- Sits at the front end of a servo rotor. The rotor is balanced by adding putty to it, and it supports the end of the tape that holds the magnets.
- Datum: a shaft shoulder 26 mm in diameter. Behind it the steel seat is 23.565 mm in diameter for 3.54 mm; there the magnets begin.
- The magnets' crowns lie on a 43.6 mm diameter. Glass tape 0.2 mm thick is wound over them and on over this piece, under tension, inside a 45 mm stator bore.
- It must not touch the magnets or draw off their field.
- Up to 5,000 rpm and about 100 °C, with no slip on the shaft.
- It goes on from the magnets' side, before they are fitted. 20,000 a year.

A steel ring this close would short-circuit the magnets' ends, so it is aluminium 5052-H32, pierced and blanked from sheet. It is 3.04 mm thick and lies against the shoulder, 0.5 mm clear of the magnets.

The outside is 43.6 mm, level with the magnets' crowns, so the tape runs on without a step.

Aluminium loosens on steel as it warms. The bore is reamed to 23.5 mm, 0.065 mm under the seat. At 100 °C the difference in growth takes 23.5 x 11e-6 x 80 = 0.021 mm, which leaves 0.044 mm of grip. A 0.4 mm bevel on one side of the bore leads it onto the seat.

Ten 3.5 mm holes at radius 16.6 take the putty, so a correction can be placed every 36°. At least 2.7 mm of metal remains on both sides of each hole.

The part in FreeCAD (millimetres):

```python
"""Balance ring, drawn up from its face toward the magnets: Z points to the shaft's shoulder, and the bevelled face lies against it."""

import math

import FreeCAD as App
import Part
from FreeCAD import Vector

EDGE = 0.4  # broken edges and lead-ins
CORE_D = 37
MAGNET_T = (3.3, 1.4)  # middle and edge
BALANCE_T = 3.04
BALANCE_BORES = (23.5, 19.5)  # front and rear: each ring has a short seat and a shoulder of its own
BALANCE_HOLES = (10, 16.6, 3.5)  # count, radius, diameter: they take the balancing putty
MAGNET_D = CORE_D + 2 * MAGNET_T[0]
bore = BALANCE_BORES[0]

count, radius, d = BALANCE_HOLES
ring = Part.makeCylinder(MAGNET_D / 2, BALANCE_T)
ring = ring.cut(Part.makeCylinder(bore / 2, BALANCE_T))
ring = ring.cut(Part.makeCone(bore / 2, bore / 2 + EDGE, EDGE, Vector(0, 0, BALANCE_T - EDGE)))
for i in range(count):
    a = 2 * math.pi * i / count
    ring = ring.cut(Part.makeCylinder(d / 2, BALANCE_T, Vector(radius * math.cos(a), radius * math.sin(a), 0)))

result = ring
Part.show(result)
```
